- Covers the cable winch on the left boom of a building-site robot against rain, slurry and hands. It comes off for service.
- Datum: rear side of the boom's front plate, on the boom's axis. Distances run backwards, heights upwards. Left and right are as seen from the front of the robot.
- Front plate: 160 mm wide, top at 221 with 28 mm corners, leaning back 10° above 163. Rear plate: 820 to 822.5, 156.4 mm wide, top at 219.2 with 26.5 mm corners.
- M5 threads on both sides, 78.5 from the middle: at 16, height 80, and at 804, height 140.
- Winch axis: 690, height 47. Drum 226 in diameter. On the left a 53 mm slip ring sticks out.
- On the right a guard sticks out: ends of 105 mm radius, centres 125 apart, middle at 632.5, height 47.
- Left side also carries a 20 mm connector (110, height 104) and a 22 mm stop button (280, height 137).
- 60 a year.

Service decides the shape. The cover is one channel, open below, that drops over the winch and is held by four M5 screws. The cut-outs for slip ring and guard run out through its lower edge, so neither has to come off first. The cover slides on and off along the front plate's 10° lean: lifted straight up, it meets that plate after 1.6 mm.

The cover alone does not keep hands out from below: the drum reaches down to -66, 121 mm below the cover's edge, and the guard is open there too. A cover that drops on from above can't have a floor, so I ask the boom's designer for a screwed-on casing that closes both from below. The winch must not run until all of it is on.

The casing needs five pieces, as the turret's two cross beams lie in its way, at 380 to 425 and 775 to 820, from -35 down to -80. A pan fills the space between them, from the rear of the boom's bracket at 430 to the rear beam at 775. It goes on from below, once the boom's nuts in there are tight. Its floor lies at -76, 10 mm clear of the drum, and its sides stand under the cover's, up to 55, cut out round slip ring and guard. Under the guard's opening, from 517 to 748, it widens to 112 right of the middle, and the winch motor's cable comes up through it there in a grommet.

Ahead of the pan, a tray on each side of the boom's tube runs from the front plate to 425. It goes in from the side, with its floor at -33, just above the front beam, its side up to 55 and its front end closed, on the left round the boom's actuator. Above the rear beam, a plate on each side closes the gap from -33 to 55, the right one cut out round the guard. Water drains through 6 mm holes, and no other gap in the casing is wider than that. All five are screwed to the boom's plates: not to the cover, which still lifts off alone, nor to the tube, as the boom slides in it.

I use 1.5 mm 5052, light enough for one person to lift. The cover is 160 mm wide and 824 mm long, and reaches from height 55 to 221. Its upper bends follow the front plate's 28 mm corners, and pass round the rear plate with 0.3 mm of play. The front edge is cut back at 10° above the crease, to follow the leaning plate.

The slip ring gets a 70 mm cut-out, and the guard has 1.5 mm of play all round. Connector and stop button have 20.3 and 22.3 mm holes on the left. All openings are laser cut flat. Hands meet the edges, so they are rounded to 0.3 mm at the bench before coating.

CAD program (build123d, mm):

```python
"""Left boom cover. The brief's datum is at y = -530; y runs backwards, z upwards, and left is -x."""

from functools import cache
from math import acos, radians, sin, tan
from build123d import *

CLEAR = {3: 3.4, 4: 4.5, 5: 5.5, 6: 6.6, 8: 9, 10: 11, 12: 13.5}  # clearance holes by thread
EDGE_BREAK = 0.3
FINGER_HOLE = 18  # a finger goes into larger holes, so their edges are broken too
GLAND_HOLE = 20.3
PANEL_HOLE = 22.3  # 22 mm control hole, IEC 60947-5-1
CROSS = 45
CROSS_Y = (-127.5, 267.5)
OUTER_Y = (-530, 44)
TAIL_T = 2.5
TAIL_Y = CROSS_Y[1] + CROSS / 2
COVER_X = 80
COVER_R = 28
COVER_T = 1.5
COVER_TOP = 221
COVER_BOTTOM = 55
CREASE_Z = 163
LEAN = 10
TAB_Z = (80, 140)
TAB_HOLE = 16
ELBOW = (-420, 104)
SIDE_STOP = (-250, 137)  # on the outer side of each outer boom
WINCH_Y = 160
WINCH_Z = 47
GUARD_R = 105
GUARD_L = 125
GUARD_Y = WINCH_Y - 57.5
X = Vector(1, 0, 0)
Z = Vector(0, 0, 1)
CUT = Mode.SUBTRACT


def at(x=0, y=0, z=0, axis=Z, x_dir=None):
    """The place of a piece whose own z runs along axis."""
    return Location(Plane((x, y, z), x_dir or (Z if abs(axis.X) > 0.9 else X), axis))


def outline(points, r=0, mode=Mode.ADD):
    """A polygon in the open sketch. A point's third number, or else r, rounds that corner."""
    spots, runs = [Vector(*p[:2]) for p in points], []
    for k, (point, spot) in enumerate(zip(points, spots)):
        radius = point[2] if len(point) > 2 else r
        back, on = (spots[k - 1] - spot).normalized(), (spots[(k + 1) % len(spots)] - spot).normalized()
        half = acos(max(-1, min(1, back.dot(on)))) / 2
        runs.append([spot + back * (radius / tan(half)), spot + (back + on).normalized() * (radius / sin(half) - radius),
                     spot + on * (radius / tan(half))] if radius else [spot])
    edges = []
    for last, run in zip([runs[-1], *runs], runs):
        if (run[0] - last[-1]).length > 1e-6:
            edges.append(Edge.make_line(last[-1], run[0]))
        if len(run) == 3:
            edges.append(Edge.make_three_point_arc(*run))
    make_face(edges, mode=mode)


def folded(points, t, r):
    """The section of a sheet t thick whose middle runs through points, bent to the inside radius r."""
    spots, left, right = [Vector(*p) for p in points], [], []
    ways = [(b - a).normalized() for a, b in zip(spots, spots[1:])]
    for spot, before, after in zip(spots, [ways[0], *ways], [*ways, ways[-1]]):
        side, turn = Z.cross(before + after) * (t / 2 / (1 + before.dot(after))), before.cross(after).Z
        radii = (0, 0) if abs(turn) < 1e-9 else (r, r + t) if turn > 0 else (r + t, r)
        left.append(((spot + side).X, (spot + side).Y, radii[0]))
        right.append(((spot - side).X, (spot - side).Y, radii[1]))
    outline(right + left[::-1])


def both_sides(points):
    """Points right of the middle, followed by their mirror images in reverse."""
    return [*points, *((-p[0], *p[1:]) for p in points[::-1])]


def barrel(d, start, axis, length, mode=Mode.ADD):
    """A round boss, or with mode=CUT a hole, in the open part."""
    with Locations(at(*start, axis)):
        Cylinder(d / 2, length, align=(Align.CENTER, Align.CENTER, Align.MIN), mode=mode)


def deburred(t, blunt=chamfer):
    """The last feature of a large piece t thick: a chamfer or round on the cut edges of both faces. Small round holes stay square. With edge=0 the piece is as it is cut."""
    def feature(as_cut):
        @cache
        def make(edge=EDGE_BREAK):
            with BuildPart() as piece:
                add(as_cut())
                if edge:
                    normals = {}
                    for face in piece.faces():
                        for rim in face.edges():
                            if not rim.is_closed or 2 * rim.radius > FINGER_HOLE:
                                normals.setdefault(rim, []).append(face.normal_at(rim @ 0.5))
                    blunt([rim for rim, n in normals.items() if n[0].dot(n[-1]) < 0.5 and abs(rim.length - t) > 0.01], edge)
            return piece.part
        return make
    return feature


COVER_SCREWS = list(zip((OUTER_Y[0] + TAB_HOLE, TAIL_Y - TAB_HOLE), TAB_Z))


def boom_cover(stop_side=0):
    x, front = COVER_X - COVER_T / 2, OUTER_Y[0] + 0.3
    with BuildPart() as cover:
        with BuildSketch(Plane.XZ.offset(-front)):
            folded(both_sides([(x, COVER_BOTTOM), (x, COVER_TOP - COVER_T / 2)]), COVER_T, COVER_R - COVER_T)
        extrude(amount=front - TAIL_Y - TAIL_T - 2)
        with BuildSketch(Plane.YZ):
            outline([(front, CREASE_Z), (front + 70 * tan(radians(LEAN)), CREASE_Z + 70), (front, CREASE_Z + 70)])
            with Locations(*COVER_SCREWS):
                Circle(CLEAR[5] / 2)
        extrude(amount=COVER_X, both=True, mode=CUT)
        with BuildSketch(Plane.YZ):
            with Locations((GUARD_Y, WINCH_Z)):
                SlotCenterToCenter(GUARD_L, 2 * GUARD_R + 3)
        extrude(amount=COVER_X, mode=CUT)
        barrel(70, (0, WINCH_Y, WINCH_Z), -X, COVER_X, CUT)
        barrel(GLAND_HOLE, (0, *ELBOW), -X, COVER_X, CUT)
        if stop_side:
            barrel(PANEL_HOLE, (0, *SIDE_STOP), X * stop_side, COVER_X, CUT)
    return cover.part


@deburred(COVER_T, fillet)
def make_left_boom_cover():
    return boom_cover(-1)


result = make_left_boom_cover()
```
